Design the front panel of a plate compactor's frame. It closes the frame between two side plates, yet lets a valve block be fitted and connected from the front.

- Side plates: inner faces 364 mm apart
- Below: a flat shelf, on which the panel stands. Above: a top plate, 165 mm over the shelf. The panel leans back 30° from upright.
- The valve block is 128 mm wide and 64 mm high and stands on the shelf at the middle. Cartridges stick out 41 mm on its right and 8 mm on its left. It slides in from the front with these fitted and may shift sideways once inside. Its front face ends up in the opening.
- The motor's drain line leaves through a 3/4-16 bulkhead union with a 24 mm hexagon nut. The motor is on the left.
- Quantity: 300 a year, for outdoor use

Block and cartridges are 41 + 128 + 8 = 177 mm wide, so the window is 190 mm. The block enters 15 mm to the left and then moves right, which puts the end of the longer cartridge behind the panel. The window is open at the bottom, so the shelf is its sill and nothing has to be lifted over an edge. Its 117 mm along the slope give 101 mm upright, against a block of 64.

The panel is 12 mm S355, laser cut with its window, welded in and painted. It is 364 mm wide and 184 mm along the slope, so that its outer upper corner just meets the top plate.

The 20 mm hole for the drain union is on the left, on the motor's side. It leaves 36 mm of plate to the window and 31 mm to the edge, enough for the nut and a spanner.

CAD program (CadQuery, mm):

```python
"""Window panel, drawn flat with its outer face up.

The origin is the middle of the lower inner edge; Y runs up the slope, and -X is the left as seen from the front.
TOP_Z and SHELF_Z are heights above the ground.
"""

from math import cos, radians, sin
import cadquery as cq

PANEL = 12
TOP_Z = 542
FRAME_W = 364
SLOPE = 30
SHELF_Z = 377
WINDOW_W, WINDOW_H, WINDOW_R = 190, 117, 6
UNION_AT, UNION_HOLE = (-141, 115), 20
PANEL_L = (TOP_Z - SHELF_Z - PANEL * sin(radians(SLOPE))) / cos(radians(SLOPE))

window = (
    cq.Workplane("XY")
    .rect(WINDOW_W, 2 * WINDOW_H)
    .extrude(PANEL)
    .edges("|Z")
    .fillet(WINDOW_R)
)

result = (
    cq.Workplane("XY")
    .box(FRAME_W, PANEL_L, PANEL, centered=(True, False, False))
    .cut(window)
    .faces(">Z")
    .workplane(origin=(0, 0, PANEL))
    .pushPoints([UNION_AT])
    .hole(UNION_HOLE)
)
```
